- Holds a board of mineral wool, 70 mm thick and about 1 kg, under two electric heating plates, and stiffens the thin hatch cover that it sits on. It goes in and out with the cover when heaters are changed.
- Datum: middle of the heating plates, y to the rear; z = 0 on top of the cover.
- Heating plates: 521 x 370 mm together, up to 200 °C in use; if heated dry, a cut-out trips at 230 °C. Their fixing studs end at z = 73.5.
- Live heater ends hang down behind the plates at y = 211 and beyond, as low as z = 45.
- Hatch opening: 550 x 430 mm, its middle at y = 20. The cover is a flat 1 mm sheet, 586 x 466 mm.
- Dry, warm space. 600 a year.

The wool has to cover the plates and still pass through the hatch. A tray 540 x 375 mm does both: it clears the opening by 5 mm at each side and by 7.5 mm in front. Its rear wall ends at y = 187.5, more than 23 mm short of the live heater ends.

Ferritic 430 sheet, 1 mm, is enough in a dry space. It is laser cut and folded up on four sides. The folds stop 2.5 mm short at each end, so the corners stay open and need no welding; wool does not leak.

The walls are 60 mm high. The wool stands 11 mm above them, so it faces the plates while the steel rim stays 13.5 mm below the studs. Spot welded to the cover, the four walls make a stiff box of a sheet that would otherwise sag.

The model, in OpenSCAD:

```openscad
// Element tray. Holds the wool under the elements, and stiffens the cover.

$fn = 96;

DOOR_T = 1;
RELIEF = 2.5;  // a corner notch reaches this many thicknesses into the sheet
TRAY_W = 540;
TRAY_L = 375;
TRAY_H = 60;

eps = 0.01;

// Rectangle standing on y = 0, with its two lower corners rounded.
module round_bottom(across, h, r) {
    hull() {
        for (side = [-1, 1])
            translate([side * (across / 2 - r), r])
                circle(r = r);
        translate([-across / 2, r])
            square([across, h - r]);
    }
}

// Sheet folded up along both sides, bent at an inner radius of t.
module folded(across, h, t, length) {
    rotate([90, 0, 90])
        linear_extrude(height = length, center = true)
            difference() {
                round_bottom(across, h, 2 * t);
                translate([0, t])
                    round_bottom(across - 2 * t, h - t + eps, t);
            }
}

w = TRAY_W;
l = TRAY_L;
h = TRAY_H;
t = DOOR_T;

module sheet() {
    union() {
        folded(l, h, t, w - 2 * RELIEF * t);
        rotate([0, 0, 90])
            folded(w, h, t, l - 2 * RELIEF * t);
    }
}

sheet();
```
